- Job: carry the two friction linings of a motor's holding brake and pass 48 N m to the shaft.
- Linings: rings of 84 to 118 mm, 3 mm thick, bonded one to each side.
- Hub on the shaft: external involute spline, module 2, 37 teeth, 20°, 78 mm over the teeth and 15 mm long.
- When the brake is released, the part must float about 0.15 mm to each side without help and turn at up to 2,500 r/min.
- Fixed spacers stand outside it, their inner edges at 61 mm radius.
- Play in the drive shows as movement of a vertical slide; keep it under 1°.
- Dry, warm, with some lining dust.

Plan for 3,000 a year.

A flat ring with an internal spline does the whole job. The laser cuts outline and teeth in one pass from 3 mm C45, so neither a broach nor a blanking die is needed.

Tooth load is small: 48 N m at 37 mm radius is 1,300 N, or 35 N on each of 37 teeth. Even if only a third of them carry, the pressure stays near 10 MPa.

The tooth spaces are 0.3 mm wider than the hub's teeth. This lets the disc slide freely and absorbs the laser's tolerance. It costs 0.3/37 rad, about 0.5° of play. The outside is 118 mm, flush with the linings and 2 mm clear of the spacers. The spline's root lies at 39.3 mm radius, so the linings, from 42 mm, are bonded to solid plate.

CAD program (CadQuery, mm):

```python
"""Brake disc."""

from math import atan2, cos, degrees, radians, sin, sqrt, tan
import cadquery as cq

DISC_D = 118
DISC_T = 3
MODULE = 2
TEETH = 37
SPLINE_PLAY = 0.3


def polar(r, angle):
    return r * cos(radians(angle)), r * sin(radians(angle))


def spaced(count, first=0):
    return [first + 360 * k / count for k in range(count)]


def spline(root, tip, play=0):
    """Involute teeth of 20 degrees between two radii, each thicker by play; a tooth lies on +x."""
    pitch_r = MODULE * TEETH / 2
    base_r = pitch_r * cos(radians(20))

    def half_tooth(r):
        roll = sqrt(max(r / base_r, 1) ** 2 - 1)
        return 90 / TEETH + degrees(play / 2 / pitch_r + tan(radians(20)) - radians(20) - roll + atan2(roll, 1))

    mid = (root + tip) / 2
    teeth = cq.Workplane("XY").moveTo(*polar(root, -half_tooth(root)))
    for a in spaced(TEETH):
        teeth = (
            teeth
            .threePointArc(polar(mid, a - half_tooth(mid)), polar(tip, a - half_tooth(tip)))
            .threePointArc(polar(tip, a), polar(tip, a + half_tooth(tip)))
            .threePointArc(polar(mid, a + half_tooth(mid)), polar(root, a + half_tooth(root)))
            .threePointArc(polar(root, a + 180 / TEETH), polar(root, a + 360 / TEETH - half_tooth(root)))
        )
    return teeth.close()


disc = (
    cq.Workplane("XY")
    .circle(DISC_D / 2)
    .extrude(DISC_T)
    .cut(spline(MODULE * (TEETH / 2 - 0.8), MODULE * (TEETH / 2 + 1.15), SPLINE_PLAY).extrude(DISC_T))
)

result = disc
```
